Here is the last gear of the drive: it turns a 4 mm axle at 46.7 rpm and must stand 0.24 N m when the thread on the drum breaks.

The datum is the end of the steel hub that it sits on; count positive away from the hub. The hub is an 8 mm hexagon, fixed to the axle, and extends from 0 to −7.8 mm. The driving pinion has 14 teeth, module 0.5, 20°, shift +0.2, and is 8.3 mm over the tips. It stands 12.5 mm from the axle, from −2.3 to 2.1 mm, and must turn 36 times for 14 turns of this gear. At 2.1 mm its large neighbour begins and sweeps close to the axle. A loose steel shim, 8 mm across and 0.5 mm thick, takes the thrust against the frame; its outer face has to stand at 1.5 mm.

Greased, indoors, 20,000 a year.

The pinion's ratio fixes 36 teeth. At 12.5 mm, the plain sum of the pitch radii, the pinion's +0.2 shift calls for −0.2 here. I mould the gear in acetal with a 3.5 mm face, all of it within the pinion's length.

Torque goes through a hexagon socket 2.8 mm deep. It is 7.96 mm across flats, so it presses on the 8 mm hub and sits centred. A hub of 11.6 mm leaves 1.2 mm of plastic outside the hexagon's corners.

The socket's floor rests on the hub's end. From there to the gear's outer face is 1.4 mm, and the shim lies 0.4 mm deep in that face, so it stands 0.1 mm proud at 1.5 mm and only steel rubs on the frame. The whole gear stays clear of the neighbour at 2.1 mm.

Recesses of 0.8 mm on both sides thin the ring between hub and teeth. The axle passes through a 4.2 mm hole and isn't gripped there.

The part in CadQuery (millimetres):

```python
"""Output gear. z counts the same way as the brief, but from the socket's mouth: the hub's end is at z = 2.8."""

import math
import cadquery as cq

PLAY = 0.2  # of moulded fits, on the diameter
LEAD_IN, ROOT_R = 0.3, 0.5
MODULE, PRESSURE_ANGLE, BACKLASH = 0.5, 20, 0.1
OUTPUT_FACE = 3.5
TOOTH_ROUND = 0.2  # least height of the full round at the bottom of each gap
GEAR_TEETH = 36
PINION_SHIFT = 0.2
OUTPUT_TIP_D, OUTPUT_ROOT_D = 18.9, 16.45
OUTPUT_L = 4.2
OUTPUT_HUB_D = 11.6
OUTPUT_SOCKET = 2.8
WEB_D, WEB_RECESS = 14.4, 0.8
OUTPUT_PRESS = 0.04
AXLE_D = 4
GEAR_HUB_AF = 8
SHIM_D = 8
SHIM_SEAT = 0.4  # the shim lies this deep in the output gear


def polar(r, angle):
    return r * math.cos(angle), r * math.sin(angle)


def hexagon(flats):
    return cq.Workplane("XY").polygon(6, flats / math.cos(math.pi / 6))


def teeth(count, shift, tip_d, root_d):
    """The outline of an involute gear with round-bottomed gaps, and a tooth on +x."""
    alpha, pitch = math.radians(PRESSURE_ANGLE), MODULE * count / 2
    base = pitch * math.cos(alpha)
    root, tip = root_d / 2, tip_d / 2
    thickness = MODULE * (math.pi / 2 + 2 * shift * math.tan(alpha)) - BACKLASH / 2

    def half(r):
        angle = math.acos(min(base / r, 1))
        return thickness / 2 / pitch + math.tan(alpha) - alpha - math.tan(angle) + angle

    low, step = max(base, root + TOOTH_ROUND), 2 * math.pi / count
    flank = [low + (tip - low) * share for share in (0, 0.1, 0.3, 0.6, 1)]
    outline = cq.Workplane("XY").moveTo(*polar(low, -half(low)))
    for middle in (k * step for k in range(count)):
        outline = (
            outline
            .spline([polar(r, middle - half(r)) for r in flank[1:]], includeCurrent=True)
            .threePointArc(polar(tip, middle), polar(tip, middle + half(tip)))
            .spline([polar(r, middle + half(r)) for r in flank[-2::-1]], includeCurrent=True)
            .threePointArc(polar(root, middle + step / 2), polar(low, middle + step - half(low)))
        )
    return outline.close()


gear = (
    teeth(GEAR_TEETH, -PINION_SHIFT, OUTPUT_TIP_D, OUTPUT_ROOT_D)
    .extrude(OUTPUT_FACE)
    .translate((0, 0, OUTPUT_L - OUTPUT_FACE))
)
for z in (OUTPUT_L - OUTPUT_FACE, OUTPUT_L - WEB_RECESS):
    recess = cq.Workplane("XY", origin=(0, 0, z)).circle(WEB_D / 2).circle(OUTPUT_HUB_D / 2).extrude(WEB_RECESS)
    gear = gear.cut(recess)
gear = gear.union(cq.Workplane("XY").circle(OUTPUT_HUB_D / 2).extrude(OUTPUT_L - OUTPUT_FACE + WEB_RECESS))
web = [OUTPUT_L - z for z in (WEB_RECESS, OUTPUT_FACE - WEB_RECESS)]
gear = (
    gear.edges("%CIRCLE")
    .filter(lambda e: any(abs(e.Center().z - z) < 0.01 for z in web))
    .fillet(ROOT_R)
)
gear = gear.cut(hexagon(GEAR_HUB_AF - OUTPUT_PRESS).extrude(OUTPUT_SOCKET))
gear = gear.cut(hexagon(GEAR_HUB_AF - OUTPUT_PRESS + 2 * LEAD_IN).extrude(LEAD_IN, taper=45))
gear = (
    gear.faces(">Z")
    .workplane(origin=(0, 0, OUTPUT_L))
    .cboreHole(AXLE_D + PLAY, SHIM_D + 2 * PLAY, SHIM_SEAT)
)

result = gear
```
